A levelling staff passes through this hollow hub, which guides it in a gimbal, free to slide up and down, and turns it. Heights are from the top face of the bearing's inner ring. The bearing is 80 mm bore, 10 wide, from 0 down to −10. Under it come a 3 mm spacer and a standard circlip for an 80 mm shaft. Washers that hold the outer ring rise to +1 and reach in to 48.5 mm radius; their screw heads rise to +5 and reach in to 51. A gear of 84 mm bore and 8 mm width sits from +8 to +16, with four M3 screws on a 93 mm circle. The gimbal hangs on two 4 x 12 mm pins at +12, and measures 71.1 mm across its bush flanges, which are flat and 8 mm in diameter. Torque is up to 1.5 N m, outdoors. Ten a year.

All but the screw and pin holes is round about one axis, so I turn it from 6061 tube in two set-ups. The bore is 72 mm, which leaves the gimbal's flanges 0.23 mm each side, measured at their edges, where the curved bore comes nearest. The bearing seat is 80, so its wall is 4 mm. The circlip groove, 76.5 across, leaves 2.25, which is enough: weight rests on the shoulder above the bearing, and the circlip only keeps the hub from lifting with the drag of a rising staff.

An 84 mm shoulder rests on the bearing's inner ring. Above it a 100 mm flange carries the gear. I start the flange at +3, so it passes 2 mm over the washers, and its 50 mm radius stays 1 mm inside their screw heads. It is 5 mm thick and tapped M3 right through.

The gear centres on a spigot of 83.96. The pin holes cross that spigot at +12, half-way up the gear. Once the gear is on, it covers the outer ends of the pins and they cannot work out. The holes are 3.97 mm, for a press fit.

The model, in CadQuery:

```python
"""Rotor. The top face of the bearing's inner ring, from which the brief measures heights, is at z = 12 (HOLDER_T) here."""

import cadquery as cq

EDGE = 0.3  # lead-ins of the pin holes
HOLDER_T = 12
ROTOR_BEARING = (80, 100, 10)
GEAR_W = 8
GEAR_Z = 20
ROTOR_BORE, ROTOR_LOW, ROTOR_SPIGOT, ROTOR_FLANGE, ROTOR_FLANGE_T, GEAR_PCD = 72, -9, 84, 100, 5, 93
CIRCLIP_GROOVE = 76.5
CIRCLIP_T = 2.5
CIRCLIP_PLAY = 0.15
ROTOR_SPACER = (86, 80.1, 3)  # outside, bore and length; it sits between bearing and circlip
CIRCLIP_TOP = HOLDER_T - ROTOR_BEARING[2] - ROTOR_SPACER[2]
GIMBAL_Z = GEAR_Z + GEAR_W / 2
PIN_D = 4
PIN_PRESS = 0.03


def rotor_section():
    b, hub, seat, top = ROTOR_BORE / 2, ROTOR_BEARING[0] / 2, CIRCLIP_TOP, GEAR_Z + GEAR_W
    spigot, flange, groove = ROTOR_SPIGOT / 2, ROTOR_FLANGE / 2, CIRCLIP_GROOVE / 2
    return [(b, ROTOR_LOW), (hub - 0.5, ROTOR_LOW), (hub, ROTOR_LOW + 0.5), (hub, seat - CIRCLIP_T - CIRCLIP_PLAY), (groove, seat - CIRCLIP_T - CIRCLIP_PLAY), (groove, seat), (hub, seat), (hub, HOLDER_T), (spigot, HOLDER_T),
            (spigot, GEAR_Z - ROTOR_FLANGE_T), (flange, GEAR_Z - ROTOR_FLANGE_T), (flange, GEAR_Z), (spigot - 0.02, GEAR_Z), (spigot - 0.02, top - 0.5), (spigot - 0.52, top), (b, top)]


def pin_section():
    """Half section of the pin holes along x, with a lead-in at each mouth."""
    end, r = ROTOR_SPIGOT / 2, (PIN_D - PIN_PRESS) / 2
    return [(-end, 0), (-end, r + EDGE), (-end + EDGE, r), (end - EDGE, r), (end, r + EDGE), (end, 0)]


pin_holes = (
    cq.Workplane("XZ", origin=(0, 0, GIMBAL_Z))
    .polyline(pin_section())
    .close()
    .revolve(360, (0, 0, 0), (1, 0, 0))
)

gear_screws = (
    cq.Workplane("XY", origin=(0, 0, GEAR_Z))
    .polarArray(GEAR_PCD / 2, 45, 360, 4)
    .circle(3 / 2)
    .extrude(-ROTOR_FLANGE_T)
)

rotor = (
    cq.Workplane("XZ")
    .polyline(rotor_section())
    .close()
    .revolve(360, (0, 0, 0), (0, 1, 0))
    .cut(pin_holes)
    .cut(gear_screws)
)

result = rotor
```
